A rocking arm under a load carrier swings about 5 degrees each way on a fixed 16 mm pin. Please design the bearing body that joins arm and pin. There are two arms to a robot, so 600 a year.

The pin is held by two lugs whose inner faces are 57 mm apart. Two flanged plain bushes run on it: 18 mm outside, 11 mm of body, and a flange of 24 x 1 mm that runs against each lug. Leave about 1 mm of total end play.

The arm is a 10 mm plate of weldable mild steel. Its outer face is 5.5 mm from the outer lug, and it can have whatever hole you need.

Loads: 2.7 kN upright across the pin, braking included, and two moments about the middle between the lugs, both from the wheel outside the arm: 120 N m that tilts the arm and 120 N m that turns it sideways. No regreasing. Dry and dusty.

The moments matter more than the direct load, so the bushes should stand as far apart as the lugs allow. 57 mm less two flanges and 1 mm of play leaves a tube 54 mm long. With a bush pressed into each end, their middles are 43 mm apart.

One bush then sees 2.7 / 2 + 120 / 43 = 4.1 kN upright and 120 / 43 = 2.8 kN level, together 5.0 kN. On 16 x 11 mm that is 28 MPa, which a lined bronze bush bears at this slow swing.

The tube is turned from S235, which welds to the arm. It is 30 mm outside, so the 6 mm wall supports the bush and the end face carries the whole 24 mm flange. Welding would pull a finished bore out of round. It is therefore bored undersize and reamed to 18 mm once it sits in the arm. Small chamfers lead the bushes in.

The model, in CadQuery:

```python
"""Pivot boss. The pin's axis is z, which counts from the robot's middle outward: the lugs' inner faces lie at 112.5 and 169.5, the arm's outer face at 164."""

import cadquery as cq

LEAD_IN = 0.5
BOSS_D = 30
BOSS_IN = 114
BOSS_OUT = 168
BUSH = (18, 12, 24, 1)

result = (
    cq.Workplane("XY", origin=(0, 0, BOSS_IN))
    .circle(BOSS_D / 2)
    .circle(BUSH[0] / 2)
    .extrude(BOSS_OUT - BOSS_IN)
    .faces("<Z or >Z")
    .edges()
    .chamfer(LEAD_IN)
)
```
